Filter basket of a pool robot; water enters from below, leaves through its walls. Datum: floor, midway between the axles; y rearward, z up; mm.

- Hold 2.5 litres; lift 50 N of wet sand.
- Intake neck: 130 × 46 outside, centre y −40, top z 55. The basket rests at z 45 on a gasket round it and on ribs at x ±76, and at z 100 on ribs at (±46, −101).
- Non-return flap: 126 × 44, on a face at z 85; 2.9 screws at x −48, 0, 48, y −24.
- Hinged top: lies on a plane through y −47, z 226.8, rising 16.2° rearward; hinge y 24.5, z 249.7, screws entering at x ±87. Its 4 mm thick front edge must latch by finger.
- Two loop handles, inner faces x ±101, slots 6.4 wide, slide 32 upward about (−62, 208.5) and (−2, 225.9).
- Room: roller arch, radius 52 about y −130, z 46; motor flange at y 7.5, z 126 to 136; opening x ±111, y −132 to 36.
- Chlorinated water; 20,000 yearly.

I mould the basket in polypropylene, which chlorine hardly touches and which bends without cracking at a latch. Four polyester mesh panels lie on the core, and four slides shut on them to form the windows, so mesh and frame leave the mould as one piece.

Walls are 2.2 mm and lean outward, for draft and for easy emptying. Behind the roller's arch a sump reaches down to z 45 and adds volume. The inlet stands up inside it as a collar with three ports at z 85, so the first sand to settle, nearly 0.2 litres, lies below the flap; the rest of a full load lies on the flap, on that first sand and on the floor over the roller's arch.

The latch is a tongue 2 mm thick in front of a closed wall, so no slot leads dirt round the mesh. Its barb is 2.2 mm and its free length about 23 mm. The top, as it snaps shut, bends it at the barb and strains the root by 1.5 × 2 × 2.2/23² = 1.2%. A finger opens it from the ribs, only about 11.5 mm above the root, and strains it by 3 × 2 × 2.2/(11.5 × (3 × 23 − 11.5)) = 2.0%. Both are safe for this plastic.

Posts of 6 mm guide the loop handles, and cheeks beside them stop cocking.

The part in build123d (millimetres):

```python
"""Basket."""

import functools
import math
from build123d import *

WALL = 3
DRAFT = 0.6
PLAY = 0.2  # a side, between mouldings that move on each other
BOSS = {2.9: 6, 3.5: 7.5, 4.2: 9}
PILOT = {2.9: 2.3, 3.5: 2.8, 4.2: 3.3}
SLOPE = 16.2
INTAKE_Y, INTAKE_W, INTAKE_L = -40, 130, 46  # outside of the neck
FLAP_SCREWS = tuple((x, 16) for x in (-48, 0, 48))  # from the flap's middle
PORT_W, PORT_L, PORT_Y = 116, 26, -5  # the opening that a flap shuts
SCREEN_AT = (-47, 231)  # middle of the top screen's upper face
SCREEN_T, BASKET_WALL, MESH_T = 4, 2.2, 0.5
BASKET_FLOOR, BASKET_HEAD, SUMP_Z, COLLAR_Z = 100, 250, 45, 85
BASKET_LOW, BASKET_HIGH = (-93, 93, -112, 1), (-98, 98, -116, 19.5)
BASKET_CORNERS = (27, 8)  # front, rear
SUMP_FRONT = -75
RIM, RIM_CORNERS = (-100, 100, -74, 70.8), (30, 10)  # in the sloping plane of the rim
SCREEN_HINGE, SCREEN_LUG_X = (75, 2), (80, 87)  # in the plane of the rim
CATCH_W, CATCH_ROOT, CATCH_FRONT, CATCH_T, CATCH_BARB = 22, 186, -121.6, 2, 2.2  # the tongue stands outside the basket's wall
GRIP_POSTS = (-62, -2)
GRIP_DROP = 14
GRIP_X = 101
GRIP_T = 3
GRIP_POST_D = 6
GRIP_LEG = 13


def tan(degrees):
    return math.tan(math.radians(degrees))


def rounded(plan, radii, z=0, inset=0, least=0.3):
    """Rectangle x0, x1, y0, y1 at height z; radii: one, or those of the front and rear corners."""
    x0, x1, y0, y1 = plan
    front, rear = radii if isinstance(radii, tuple) else (radii, radii)
    with BuildSketch(Plane.XY.offset(z)) as sketch:
        with Locations(((x0 + x1) / 2, (y0 + y1) / 2)):
            Rectangle(x1 - x0 - 2 * inset, y1 - y0 - 2 * inset)
        fillet(sketch.vertices().group_by(Axis.Y)[0], max(front - inset, least))
        fillet(sketch.vertices().group_by(Axis.Y)[-1], max(rear - inset, least))
    return sketch.sketch


def around(x, y, w, l):
    return x - w / 2, x + w / 2, y - l / 2, y + l / 2


def between(first, second):
    """Straight-sided solid between two faces of the same form, their straight edges in pairs that share a plane."""
    first, second = first.face(), second.face()
    walls = [Face(Wire.make_polygon([a @ 0, a @ 1, b @ 1, b @ 0])) if a.geom_type == GeomType.LINE else Face.make_surface_from_curves(a, b)
             for a, b in zip(first.edges(), second.edges())]
    return Solid(Shell([first, *walls, second]))


def facet(corners):
    return Face(Wire.make_polygon(corners))


def pad(plan, radii, start, end, inset=0, draft=DRAFT):
    """Rounded block from z = start to end; it narrows on the way by the draft, or widens if that is negative."""
    lost = abs(end - start) * tan(draft)
    if draft < 0:
        return pad(plan, radii, end, start, inset + lost, -draft)
    face = rounded(plan, radii, start, inset, lost + 0.2).face()
    if not draft:
        return Solid.extrude(face, (0, 0, end - start))
    return Solid.extrude_taper(face if end > start else -face, (0, 0, end - start), draft)


def pins(places, d, start, end, draft=DRAFT, on=Plane.XY, mode=Mode.ADD):
    """Round bosses on the part in hand: diameter d at start, narrowing toward end by the draft."""
    height = abs(end - start)
    stand = dict(rotation=(0 if end > start else 180, 0, 0), align=(Align.CENTER, Align.CENTER, Align.MIN), mode=mode)
    with Locations(*(on.location * Location((x, y, start)) for x, y in places)):
        if draft:
            Cone(d / 2, d / 2 - height * tan(draft), height, **stand)
        else:
            Cylinder(d / 2, height, **stand)


def holes(places, d, start, end, draft=DRAFT, on=Plane.XY):
    """Cored holes in the part in hand, their mouths at start."""
    pins(places, d, start, end, draft, on, Mode.SUBTRACT)


def outline(points, on=Plane.XY):
    with BuildSketch(on) as sketch:
        with BuildLine():
            Polyline(*points, close=True)
        make_face()
    return sketch.sketch


def across(points, x0, x1, spread=0):
    """A (y, z) outline drawn from x0 to x1; with spread, its ends stand out by that angle toward the top."""
    top = max(z for _, z in points)
    ends = [[(x + way * (z - top) * tan(spread), y, z) for y, z in points] for x, way in ((x0, -1), (x1, 1))]
    return between(*map(facet, ends))


def flap_port(y, count, start, end):
    """The openings under a flap whose middle lies at y."""
    pitch = (PORT_W + WALL) / count
    return [pad(around((k - (count - 1) / 2) * pitch, y + PORT_Y, pitch - WALL, PORT_L), 3, start, end) for k in range(count)]


RIM_PLANE = Plane((0, SCREEN_AT[0], SCREEN_AT[1] - SCREEN_T / math.cos(math.radians(SLOPE))), x_dir=(1, 0, 0), z_dir=(0, -tan(SLOPE), 1))


def rim_z(y):
    return RIM_PLANE.origin.Z + (y - SCREEN_AT[0]) * tan(SLOPE)


def basket_plan(z):
    share = (z - BASKET_FLOOR) / (BASKET_HEAD - BASKET_FLOOR)
    return [low + (high - low) * share for low, high in zip(BASKET_LOW, BASKET_HIGH)]


def basket_wall(name):
    """The inner face of one wall: origin at the floor's height, y up the wall, and the way out."""
    k, out = {"left": (0, (-1, 0, 0)), "right": (1, (1, 0, 0)), "front": (2, (0, -1, 0)), "rear": (3, (0, 1, 0))}[name]
    out = Vector(out)
    way = out.X + out.Y
    foot, head = (out * (way * plan[k] - BASKET_WALL) + Vector(0, 0, z) for plan, z in ((BASKET_LOW, BASKET_FLOOR), (BASKET_HIGH, BASKET_HEAD)))
    along = Vector(0, 1, 0) if k < 2 else Vector(1, 0, 0)
    return Plane(foot, x_dir=along, z_dir=along.cross(head - foot)), out


def mesh_place(name):
    """Each panel lies in its wall, flush with the inner face."""
    plane, out = basket_wall(name)
    return (plane if plane.z_dir.dot(out) > 0 else plane.offset(-MESH_T)).location


def side_top(y):
    return rim_z(y) - BASKET_FLOOR - GRIP_DROP - 11


MESHES = {
    "front": ((-64, 5), (64, 5), (64, 95), (14, 95), (14, 72), (-14, 72), (-14, 95), (-64, 95)),
    "rear": ((-82, 5), (82, 5), (82, 133), (-82, 133)),
    "side": ((-83, 5), (-9, 5), (-9, side_top(-9) + 3), (-83, side_top(-83) + 3)),
}


def windows(name):
    def pane(u0, u1, v0, v1, v2=None):
        return (u0, v0), (u1, v0), (u1, v1 if v2 is None else v2), (u0, v1)
    if name == "front":
        columns = [(u, u + 27.5) for u in (-61, -29.5, 2, 33.5)]
        inner = [((way * 2, 52), (way * 29.5, 52), (way * 29.5, 92), (way * 17, 92), (way * 17, 69), (way * 2, 69)) for way in (-1, 1)]
        return [pane(*c, 8, 48) for c in columns] + [pane(*c, 52, 92) for c in columns[::3]] + inner
    if name == "rear":
        return [pane(u, u + 36.5, v, v + 59) for u in (-79, -38.5, 2, 42.5) for v in (8, 71)]
    columns = ((-80, -48), (-44, -12))
    return [pane(*c, 8, 48) for c in columns] + [pane(*c, 52, side_top(c[0]), side_top(c[1])) for c in columns]


def mesh_panel(sketch):
    with BuildPart() as panel:
        extrude(sketch, amount=MESH_T, dir=(0, 0, 1))
    return panel.part


def make_front_mesh():
    return mesh_panel(outline(MESHES["front"]))


def make_rear_mesh():
    return mesh_panel(outline(MESHES["rear"]))


def make_side_mesh():
    return mesh_panel(outline(MESHES["side"]))


def basket_meshes():
    side_mesh = make_side_mesh()
    return [mesh_place(name) * mesh for name, mesh in (("front", make_front_mesh()), ("rear", make_rear_mesh()), ("left", side_mesh), ("right", side_mesh))]


@functools.cache
def basket_body(inset=0):
    """The basket's outer form, or with inset the room in it, not yet cut at the rim."""
    floor = BASKET_FLOOR + inset
    x0, x1, _, y1 = BASKET_LOW
    with BuildPart() as body:
        add(between(rounded(basket_plan(floor), BASKET_CORNERS, floor, inset),
                    rounded(basket_plan(BASKET_HEAD + inset), BASKET_CORNERS, BASKET_HEAD + inset, inset)))
        # The sump reaches down between the rollers' arches
        add(pad((x0 + 3, x1 - 3, SUMP_FRONT, y1 - 3), 7, floor + 0.5, SUMP_Z + inset, inset, 1))
        # The inlet's collar rises inside it
        add(pad(around(0, INTAKE_Y, INTAKE_W + 1.4, INTAKE_L + 1.4), 8.5, SUMP_Z - 1, COLLAR_Z - BASKET_WALL + inset, -inset), mode=Mode.SUBTRACT)
    return body.part


def grip_posts():
    return [(y, rim_z(y) - GRIP_DROP) for y in GRIP_POSTS]


def catch_z():
    """Height of the barb's underside, just over the nose of the top screen."""
    return rim_z(CATCH_FRONT) + SCREEN_T / math.cos(math.radians(SLOPE)) + PLAY


def catch_gap():
    """The room between the basket's wall and its tongue, and on both sides of the tongue."""
    wall = basket_plan(rim_z(CATCH_FRONT))[2] - 0.1
    return across(((wall - 0.4, CATCH_ROOT), (wall, 225), (CATCH_FRONT - 4, 225), (CATCH_FRONT - 4, CATCH_ROOT)), -CATCH_W / 2 - 2, CATCH_W / 2 + 2, DRAFT)


screws = [(x, INTAKE_Y + y) for x, y in FLAP_SCREWS]
hinge = RIM_PLANE.from_local_coords((0, *SCREEN_HINGE))
with BuildPart() as basket:
    add(basket_body())
    add(RIM_PLANE.location * pad(RIM, RIM_CORNERS, 0, -2, draft=0))
    add(RIM_PLANE.location * between(rounded(RIM, RIM_CORNERS, -2), rounded((-95, 95, -71.5, 65), RIM_CORNERS, -8)))
    split(bisect_by=RIM_PLANE, keep=Keep.BOTTOM)
    add(basket_body(BASKET_WALL), mode=Mode.SUBTRACT)
    for name in ("front", "rear", "left", "right"):
        plane, out = basket_wall(name)
        add([Solid.extrude(facet([plane.from_local_coords(p) - out for p in corners]), out * 5) for corners in windows(name)], mode=Mode.SUBTRACT)
    add(basket_meshes(), mode=Mode.SUBTRACT)
    # Inlet: three ports, and bosses for the flap's screws
    add(flap_port(INTAKE_Y, 3, COLLAR_Z + 1, COLLAR_Z - 4), mode=Mode.SUBTRACT)
    pins(screws, BOSS[2.9] + 0.2, COLLAR_Z - 1, COLLAR_Z - 10)
    holes(screws, PILOT[2.9] + 0.1, COLLAR_Z, COLLAR_Z - 10, 0.5)
    # Spring tongue on a land of the closed front wall; its barb holds the top screen, and three ribs take the finger
    top, front, back = catch_z(), CATCH_FRONT, CATCH_FRONT + CATCH_T
    wall, root = basket_plan(CATCH_ROOT)[2], CATCH_ROOT - BASKET_WALL
    add(Plane.XZ.location * pad((-CATCH_W / 2 - 2.5, CATCH_W / 2 + 2.5, root - 1, rim_z(wall) - 3), 1, -wall - 0.5, -wall + 1.5))
    add(catch_gap(), mode=Mode.SUBTRACT)
    tongue = ((wall + 0.5, root - 0.1), (wall + 0.5, CATCH_ROOT), (back + 0.9, CATCH_ROOT), (back + 0.3, CATCH_ROOT + 0.6), (back, top + 5), (front + 0.6, top + 5),
              (front - CATCH_BARB, top + 0.6), (front - CATCH_BARB, top), (front, top), (front, root + 1), (front + 1, root))
    add(across(tongue, -CATCH_W / 2, CATCH_W / 2))
    add([Plane.XZ.location * pad(around(x, CATCH_ROOT + 12, 1.4, 7), 0.5, -front - 0.5, -front + 1, draft=2) for x in (-4, 0, 4)])
    for way in (-1, 1):
        # Lugs for the screws on which the screen swings
        rear = basket_plan(240)[3]
        with BuildSketch(Plane.YZ.offset(way * SCREEN_LUG_X[0])):
            with Locations((hinge.Y, hinge.Z)):
                Circle(3.6)
            add(outline(((rear - 0.5, 236), (hinge.Y + 3.7, hinge.Z - 4), (hinge.Y + 3.6, hinge.Z), (hinge.Y - 3.6, hinge.Z),
                         (hinge.Y - 3.8, hinge.Z - 4.5), (rear - 0.5, hinge.Z - 5.5))))
        extrude(amount=way * (SCREEN_LUG_X[1] - SCREEN_LUG_X[0]))
        holes([(hinge.Y, hinge.Z)], PILOT[2.9], way * SCREEN_LUG_X[1], way * SCREEN_LUG_X[0], 0, Plane.YZ)
        # Cheeks that keep each handle from cocking, and the posts on which it slides
        for post, out in zip(GRIP_POSTS, (-1, 1)):
            y = post + out * (GRIP_LEG / 2 + PLAY + BASKET_WALL / 2)
            cheek = around(y, rim_z(y) - 10, BASKET_WALL, 18)
            add(Plane.YZ.location * pad(cheek, 0.6, way * (basket_plan(rim_z(y))[1] - 1.5), way * (GRIP_X + GRIP_T)))
        for y, z in grip_posts():
            wall = basket_plan(z)[1]
            pins([(y, z)], 9, way * (wall - 1), way * (GRIP_X - PLAY), on=Plane.YZ)
            pins([(y, z)], GRIP_POST_D, way * (GRIP_X - PLAY), way * (GRIP_X + GRIP_T + PLAY), on=Plane.YZ)
            holes([(y, z)], PILOT[2.9] + 0.1, way * (GRIP_X + GRIP_T + PLAY), way * (wall - 3), 0.5, Plane.YZ)

result = basket.part
```
